A worm gearmotor in a small walking robot hangs on its own shaft, which runs in two bearings. Something has to stop its housing from turning without forcing the shaft out of line. That is this part; ten a year.

Datum: the shaft's axis on the gearbox face, x toward the motor can, y up.
- Gearbox: x = -18 to 40, y = ±20, with a 13 mm boss. M4 threads at (-13, ±15) and (35, ±15).
- Can: 31.5 mm thick, x = 40 to 92, its side only 0.75 mm behind the face's plane.
- Anchor: an 8 mm pin at (93.8, 32.9), in a rubber grommet made for 3 mm panel, with a 12 mm groove. Allow 2 mm of error along x.
- A cable clip needs an M4 hole at (83.3, -53.1).
- An 18 mm shaft crosses at (35.3, 51.9).

Room: x = -32 to 103, and 6 mm in front of the face, screw heads included. Peak motor torque is 3.6 N m. The gearbox's bushes may take 80 N across the shaft.

An error in the pin's place along x must not strain the shaft, so the far end is a fork, not a hole. Its 12 mm slot holds the grommet in height and leaves it 2.5 mm to shift along x.

The reaction at the pin is 3.6 / 0.094 = 38 N. The shaft feels as much the other way, through the gearbox's bushes, which may take 80 N. Each tine is at least 9 mm high. With 8.5 mm from pin to root, that is 38 x 8.5 / (3 x 9² / 6) = 8 MPa.

The grommet sets the thickness at 3 mm. A flat 5052 blank, laser-cut, needs no bends and leaves room for low screw heads.

The plate is 46 mm high round the gearbox and widens only beyond x = 47. That keeps it clear of the crossing shaft and still reaches both the anchor and the cable clip.

A 56 x 24 mm window gives the can room. A 14 mm hole clears the boss. Corners are rounded by 4 mm, and the part is tumbled and anodised.

The model, in OpenSCAD:

```openscad
// Motor bracket. Its outer face lies on z = 0, and the gearbox's face at z = 3.

$fn = 96;

M4_CLEAR = 4.5;
ANGLE_T = 2;
TOWER_D = 140;
SHEET_T = 2;
CORNER_X = TOWER_D / 2 - SHEET_T;
SIDE_W = 2 * (CORNER_X - ANGLE_T);
PILLAR_X = 58.5;
LOWER_Z = 217;
UPPER_Z = 397;
CHAIN_PITCH = 6.35;
UPPER_LINKS = 40;
LOWER_LINKS = 62;
CHAIN_SLACK = 0.2;  // the sprockets stand so much nearer than a taut chain lets them
PINION_N = 16;
WHEEL_N = 24;
PINION_R = CHAIN_PITCH / 2 / sin(180 / PINION_N);
WHEEL_R = CHAIN_PITCH / 2 / sin(180 / WHEEL_N);
MOTOR_BOSS = 13;
MOTOR_HOLES = [for (x = [-35, 13], y = [-15, 15]) [x, y]];
ANCHOR_Z = 378;
GROMMET_GROOVE = 12;
FORK_TINE = 9;
FORK_FLOAT = 2.5;
BRACKET_T = 3;
BRACKET_R = 4;
BRACKET_BORE = MOTOR_BOSS + 1;
BRACKET_NOSE = 23;
BRACKET_FLARE_X = [12, 36];
BRACKET_Z = [282, ANCHOR_Z + GROMMET_GROOVE / 2 + FORK_TINE];
CAN_WINDOW_X = 31;  // it gives the motor's can room
CAN_WINDOW_L = 56;
CAN_WINDOW_H = 24;
LEAD_CLIP_X = 48;
LEAD_CLIP_Z = 292;

function chain_lean(span) = asin((PINION_R - WHEEL_R) / span);

// How many links lie in each straight run.
function chain_run(links, span) =
    let (lean = chain_lean(span))
    (links - PINION_N * (0.5 + lean / 180) - WHEEL_N * (0.5 - lean / 180)) / 2;

// The distance between the sprockets of a taut chain, refined step by step.
function taut_span(links, span, steps = 20) =
    steps == 0 ? span
    : taut_span(links, chain_run(links, span) * CHAIN_PITCH / cos(chain_lean(span)), steps - 1);

// The distance between the sprockets for a chain of so many links.
function chain_span(links) = taut_span(links, links * CHAIN_PITCH / 2) - CHAIN_SLACK;

UPPER_SPAN = chain_span(UPPER_LINKS);
LOWER_SPAN = chain_span(LOWER_LINKS);
MOTOR_DROP = (pow(UPPER_Z - LOWER_Z, 2) + pow(UPPER_SPAN, 2) - pow(LOWER_SPAN, 2)) / (2 * (UPPER_Z - LOWER_Z));
MOTOR_X = -sqrt(pow(UPPER_SPAN, 2) - pow(MOTOR_DROP, 2));
MOTOR_Z = UPPER_Z - MOTOR_DROP;

// The corners of the bracket's lower or upper edge, from its nose back.
function bracket_edge(side, z) = [
    [-BRACKET_NOSE, side * BRACKET_NOSE],
    [BRACKET_FLARE_X[0] - MOTOR_X, side * BRACKET_NOSE],
    [BRACKET_FLARE_X[1] - MOTOR_X, z - MOTOR_Z],
    [SIDE_W / 2 - MOTOR_X, z - MOTOR_Z]
];

// The corners of the fork's lower or upper tine, from its tip inward.
function fork_edge(side) = [
    for (x = [SIDE_W / 2, PILLAR_X - GROMMET_GROOVE / 2 - FORK_FLOAT])
        [x - MOTOR_X, ANCHOR_Z - MOTOR_Z + side * GROMMET_GROOVE / 2]
];

function reverse(points) = [for (i = [len(points) - 1 : -1 : 0]) points[i]];

BRACKET_CORNERS = concat(
    bracket_edge(-1, BRACKET_Z[0]),
    fork_edge(-1),
    reverse(fork_edge(1)),
    reverse(bracket_edge(1, BRACKET_Z[1]))
);
BRACKET_HOLES = concat(
    [for (p = MOTOR_HOLES) [-p[0], p[1]]],
    [[LEAD_CLIP_X - MOTOR_X, LEAD_CLIP_Z - MOTOR_Z]]
);

// Rounds the outer corners, then the inner ones.
module round_corners(r) {
    offset(r = -r) offset(delta = r)
        offset(r = r) offset(delta = -r)
            children();
}

module outline() {
    difference() {
        round_corners(BRACKET_R)
            polygon(BRACKET_CORNERS);
        circle(d = BRACKET_BORE);
        for (p = BRACKET_HOLES)
            translate(p)
                circle(d = M4_CLEAR);
        translate([CAN_WINDOW_X - MOTOR_X, 0])
            offset(r = BRACKET_R)
                square([CAN_WINDOW_L - 2 * BRACKET_R, CAN_WINDOW_H - 2 * BRACKET_R], center = true);
    }
}

module bracket() {
    linear_extrude(height = BRACKET_T)
        outline();
}

bracket();
```
